- Holds two soft filters in a robot vacuum's bin: 2 mm of fleece on the outlet side, 6 mm of foam before it.
- Datum: centre of the 34 mm outlet in the bin's side wall.
- Bay: 69 mm wide, centred on the outlet; from 27 mm below it to 36 mm above. Retaining ribs stand 11 mm off the wall at both sides.
- Air enters low, by a duct 38 × 10 mm, and spreads over the face through a gap of about 3 mm; suction presses everything toward the outlet.
- Unfiltered air must not slip round the filters' edges.
- The frame drops in from above and lifts out by hand; the filters are washed or replaced without tools.
- Fine dust, sometimes damp after washing.
- 150,000 a year.

The outlet covers only a small part of the filter, so the filters must not lie flat on the wall, or air would pass only in front of the hole. A grid of three bars each way holds them, and its back stands 1.4 mm off the wall. Air from the corners can then run sideways to the outlet.

The rim is 68.6 × 62.8 mm and 11 mm deep, to fill the bay, with walls of 1.6 mm. It tapers by 6°, wide toward the incoming air. Filters cut about 1 mm larger than the opening at their depth wedge themselves in as they are pushed home, which closes their edges without glue or clips.

A rim that ended level with the foam all round would leave nothing to lift the frame by, as it fills the bay to about 0.2 mm a side. So the middle 30 mm of the rim's top reaches 2.5 mm further toward the incoming air, as a lip for the fingertips once the cyclone and its partition are out of the bin. The lip doesn't rise, since the lid closes just above it. The bin's wall and the partition taper apart, so the gap before the frame is 4.5 mm at the top, and the lip stands 2 mm clear of the partition.

The same taper frees the part from a simple two-part mould, except behind the grid: there it would narrow the rim's inside toward the back by 1.4 × tan 6° = 0.15 mm a side, and catch the steel under the bars' ends. So that inside widens by 1° from the bars to the back instead, which leaves 1.4 mm of wall there. ABS suits it: the grid's bars are 1.4 mm wide and carry only the suction on the filters.

The part in build123d (millimetres):

```python
"""Filter frame. Its grid keeps the filters off the outlet; z = 0 is its back, and y points down. The origin is the frame's middle, about 4 mm above the outlet's centre."""

from math import acos, radians, sin, tan
from build123d import *

DRAFT = 0.7


def grown(points, by):
    """An anticlockwise outline of (x, y, corner radius), moved outward."""
    out = []
    for a, b, c in zip(points[-1:] + points[:-1], points, points[1:] + points[:1]):
        u, v = Vector(b[0] - a[0], b[1] - a[1]).normalized(), Vector(c[0] - b[0], c[1] - b[1]).normalized()
        k = by / (1 + u.dot(v))
        out.append((b[0] + k * (u.Y + v.Y), b[1] - k * (u.X + v.X), b[2] and max(b[2] + by * (1 if u.cross(v).Z > 0 else -1), 0.3)))
    return out


def outline(points, z=0.0):
    corners = []
    for a, b, c in zip(points[-1:] + points[:-1], points, points[1:] + points[:1]):
        p = Vector(b[0], b[1], z)
        u, v = (Vector(a[0], a[1], z) - p).normalized(), (Vector(c[0], c[1], z) - p).normalized()
        half = acos(u.dot(v)) / 2
        corners.append([p + u * (b[2] / tan(half)), p + (u + v).normalized() * (b[2] / sin(half) - b[2]), p + v * (b[2] / tan(half))] if b[2] else [p])
    edges = []
    for this, following in zip(corners, corners[1:] + corners[:1]):
        if len(this) > 1:
            edges.append(Edge.make_three_point_arc(*this))
        edges.append(Edge.make_line(this[-1], following[0]))
    return Wire(edges)


def oblong(x0, x1, y0, y1, r=0):
    (x0, x1), (y0, y1) = sorted((x0, x1)), sorted((y0, y1))
    return [(x0, y0, r), (x1, y0, r), (x1, y1, r), (x0, y1, r)]


def lean(z0, z1, draft=DRAFT):
    return abs(z1 - z0) * tan(radians(draft))


def drafted(points, z0, z1, draft=DRAFT):
    """The outline at z0, narrowing toward z1."""
    if not draft:
        return Solid.extrude(Face(outline(points, z0)), (0, 0, z1 - z0))
    return Solid.make_loft([outline(points, z0), outline(grown(points, -lean(z0, z1, draft)), z1)], True)


def slab(x0, x1, y0, y1, z0, z1, r=0, draft=DRAFT):
    return drafted(oblong(x0, x1, y0, y1, r), z0, z1, draft)


def block(x0, x1, y0, y1, z0, z1, r=0):
    return slab(x0, x1, y0, y1, z0, z1, r, 0)


FILTER = (68.6, 62.8, 11)  # across, high, deep
FILTER_LIP = (30, 2.5)  # for the fingertips: across, and beyond the rim


def filter_grid(t=0.0):
    w, h, half = FILTER[0] / 2 - 2, FILTER[1] / 2 - 2, 0.7 + t
    return [bar for k in (-15, 0, 15) for bar in (block(-w, w, k - half, k + half, 1.4, 3), block(k - half, k + half, -h, h, 1.4, 3))]


w, h, d = FILTER[0] / 2, FILTER[1] / 2, FILTER[2]
inside = oblong(-w + 1.6, w - 1.6, -h + 1.6, h - 1.6, 1.6)
behind_grid = drafted(grown(inside, lean(-1, 1.4, 1) - lean(d, 1.4, 6)), -1, 3, 1)  # widens from the bars to the back, to free the mould
with BuildPart() as frame:
    add(slab(-w, w, -h, h, d, 0, 3, 6) - drafted(inside, d, -1, 6) - behind_grid)
    add(slab(-FILTER_LIP[0] / 2, FILTER_LIP[0] / 2, -h, -h + 1.6, d, d + FILTER_LIP[1]))  # on the rim's top
    add(filter_grid())

result = frame.part
```
